- Closes the top of a lifting unit and hangs its ball screw.
- Datum: the screw's axis and the unit body's top face; y to the back.
- Bearings: two 608, 22 mm across and 7 mm wide each, stacked. A motor mount stands above them and clamps their outer rings; its foot is 56 mm square, with M4 screws on a square of 47.14 mm.
- Body: M5 threads at x = ±38, y = 16.5. Its top face reaches from about the axis back to y = 28.5, where a flat cover begins.
- A rubber buffer, 15 x 15 mm with an M4 insert, must hang at y = -20.5 to meet the slide.
- The nut must be able to draw the screw into line before the plate is fixed.
- Thrust: 670 N up or down when the motor stalls.
- Width inside the cover: 117 mm. 300 a year.

Two jobs set the thickness: 13.7 mm for the bearings' seat and a 4.3 mm floor under it, 18 mm in all. The plate is milled from aluminium 6061, 96 x 56 mm, and anodised.

The bearing seat is bored to 21.99 mm, a light press fit, with an 18 mm hole below. Thrust of 670 N on the 4.3 mm lip gives a shear of 670 / (π x 22 x 4.3) = 2.3 MPa.

In a seat 14 mm deep the mount isn't sure of clamping the bearings. Each ring may be up to 0.12 mm narrower than 7 mm, so the pair can lie 0.24 mm below the mount and the ball screw can lift by as much. The seat is therefore 13.7 mm deep, +0 / -0.1 mm; the rings stand 0.06 to 0.4 mm proud and the mount bears on them.

Upward thrust pries the plate about its back edge. The two M5 screws then share 670 x 28 / 11.5 = 1,630 N, well within their grip. Their holes are 5.5 mm, so the plate can shift 0.25 mm any way while the nut lines up the screw. With its back edge level with the body's, a plate shifted back stands up to 0.25 mm proud and pushes the flat cover off the body. The edge therefore lies 0.5 mm further in, at y = 28, and keeps at least 0.25 mm from the cover.

Four M4 threads, 13 mm deep, take the motor mount. The buffer's screw is sunk 6.5 mm, below the mount's foot.

The model, in build123d:

```python
"""Z bearing plate. The screw's axis is at x = 0, y = SCREW_Y (51.5), and the body's top face at z = 0."""

from build123d import *

BLOCK_H = 16
BIG_HOLES = 47.14
END_BOLT_W = -16
X_SEAT_Y = 116
X_SADDLE_TOP = 36
Z_SEAT_Y = 52
HEAD_BACK = X_SEAT_Y - X_SADDLE_TOP
GAP = 0.5  # to the flat cover at HEAD_BACK; the plate can shift 0.25 on its screws
Z_GAUGE = 76
SCREW_Y = 51.5
TOP_T = 18
RINGS_PROUD = 0.3  # of the seat, at full width, so that the mount clamps them even if each is 0.12 narrower
MOUNT_W = 56
BODY_BOLT_Y = Z_SEAT_Y - END_BOLT_W
SLIDE_BACK = Z_SEAT_Y - BLOCK_H
SLIDE_T = 10
Z_BUFFER, Z_BUFFER_SINK = (0, SLIDE_BACK - SLIDE_T / 2), 6.5  # over the slide; how deep its screw is sunk
PITCH = {3: 0.5, 4: 0.7, 5: 0.8, 6: 1, 8: 1.25}
CORE = {3: 2.5, 4: 3.3, 5: 4.2, 6: 5, 8: 6.8}
CLEAR = {3: 3.4, 4: 4.5, 5: 5.5, 6: 6.6, 8: 9}
SINK = {3: (6.5, 3.3), 4: (8, 4.3), 5: (9.5, 5.3), 6: (11, 7)}  # counterbores for ISO 4762
BEARINGS = {"608": (8, 12.5, 22, 7), "625": (5, 8.5, 16, 5), "7002": (15, 20.4, 32, 9)}  # bore, inner ring, outside, width
SEATS = {size: round(outside - 0.01, 2) for size, (_, _, outside, _) in BEARINGS.items()}  # a light press fit in aluminium
UP = (0, 0, 1)
CUT = Mode.SUBTRACT
HANGING = (Align.CENTER, Align.CENTER, Align.MAX)


def square(pitch, x=0, y=0):
    return [(x + i * pitch / 2, y + j * pitch / 2) for i in (-1, 1) for j in (-1, 1)]


def facing(point, way):
    return Location(Plane(origin=point, z_dir=way))


def block(x0, x1, y0, y1, z0, z1, mode=Mode.ADD):
    with Locations(((x0 + x1) / 2, (y0 + y1) / 2, (z0 + z1) / 2)):
        Box(abs(x1 - x0), abs(y1 - y0), abs(z1 - z0), mode=mode)


def drill(points, way, d, depth):
    """Holes from points on a face that looks that way."""
    with Locations(*[facing(p, way) for p in points]):
        Cylinder(d / 2, depth, align=HANGING, mode=CUT)


def tap(points, way, m, depth, through=False):
    drill(points, way, m, depth)
    if not through:
        drill(points, way, CORE[m], depth + 3 * PITCH[m])


def counterbore(points, way, m, depth, sink=None):
    drill(points, way, CLEAR[m], depth)
    drill(points, way, SINK[m][0], sink or SINK[m][1])


def countersink(points, way, d, mouth):
    with Locations(*[facing(p, way) for p in points]):
        Cone(d / 2, mouth / 2, (mouth - d) / 2, align=HANGING, mode=CUT)


def seat(point, way, d, depth):
    """A bore that locates a bearing, pilot or shaft, with its lead-in."""
    drill([point], way, d, depth)
    countersink([point], way, d, d + 1)


with BuildPart() as plate:
    block(-48, 48, SCREW_Y - MOUNT_W / 2, HEAD_BACK - GAP, 0, TOP_T)
    seat((0, SCREW_Y, TOP_T), UP, SEATS["608"], 2 * BEARINGS["608"][3] - RINGS_PROUD)  # depth +0 / -0.1
    drill([(0, SCREW_Y, TOP_T)], UP, 18, TOP_T)
    drill([(s * Z_GAUGE / 2, BODY_BOLT_Y, TOP_T) for s in (-1, 1)], UP, CLEAR[5], TOP_T)
    tap([(*p, TOP_T) for p in square(BIG_HOLES, 0, SCREW_Y)], UP, 4, 13)
    counterbore([(*Z_BUFFER, TOP_T)], UP, 4, TOP_T, sink=Z_BUFFER_SINK)

result = plate.part
```
